- Guides one of two pins that carry the sprung bumper at a pallet truck's fork tip.
- The pins are 10 mm thick, lie 52 mm to each side of the fork's middle and slide 25 mm. Bumper and a rear strap tie them together.
- A knock may land on the bumper's corner, 80 mm off the middle, and the bumper must still move.
- Bought plain bushes are available, 10 × 12 mm and 10 mm long.
- The sleeve is held in the fork's 12 mm end plate. At rest, the strap stops against its inner end. Its outer end is flush with the plate's outer face and bears the pin's spring, 16 mm outside. The bumper closes right up to that face.
- From the pin's axis it is 16 mm to the fork's side wall and 17 mm to its top. Behind the end plate's outer face, 145 mm of length is free, up to the sensor cables that cross there. The strap, its screw heads and the stroke take 34 mm of it.
- No greasing.
- 1,200 a year.

Length decides whether a corner knock jams the pins. I make the sleeve 90 mm long, with a bush in each end, so the bushes' centres lie 80 mm apart. A push F at 80 mm off the middle then loads each of the four bushes with F × 80 / (2 × 80) = F/2. With friction of 0.1 they resist with 0.2 F, and the bumper moves. A 30 mm sleeve would bring that to 0.8 F.

S355 tube, 16 mm outside, is sawn to length and welded into the end plate from behind, since a bead on the outer face would stop the bumper short. Welding may pull it, so the 12 mm bore is reamed only afterwards, with a lead-in at each end for pressing in the bushes. The remaining 2 mm wall gives the strap a ring to rest on. Outside, the sleeve keeps 8 mm from the fork's side wall.

The model, in CadQuery:

```python
"""Tip sleeve. With a PTFE-lined bush in each end, it is long enough that a knock on the bumper's corner doesn't jam the pins."""

import cadquery as cq

LEAD = 0.5  # lead-in chamfer
TIP_SLEEVE = (16, 90)
TIP_BUSH = (12, 10)

d = TIP_SLEEVE[0]
bore = TIP_BUSH[0]
length = TIP_SLEEVE[1]

# A through fit with a lead-in at both mouths.
result = (
    cq.Workplane("XY")
    .circle(d / 2)
    .circle(bore / 2)
    .extrude(length)
    .faces("<Z or >Z")
    .edges(cq.selectors.RadiusNthSelector(0))
    .chamfer(LEAD)
)
```
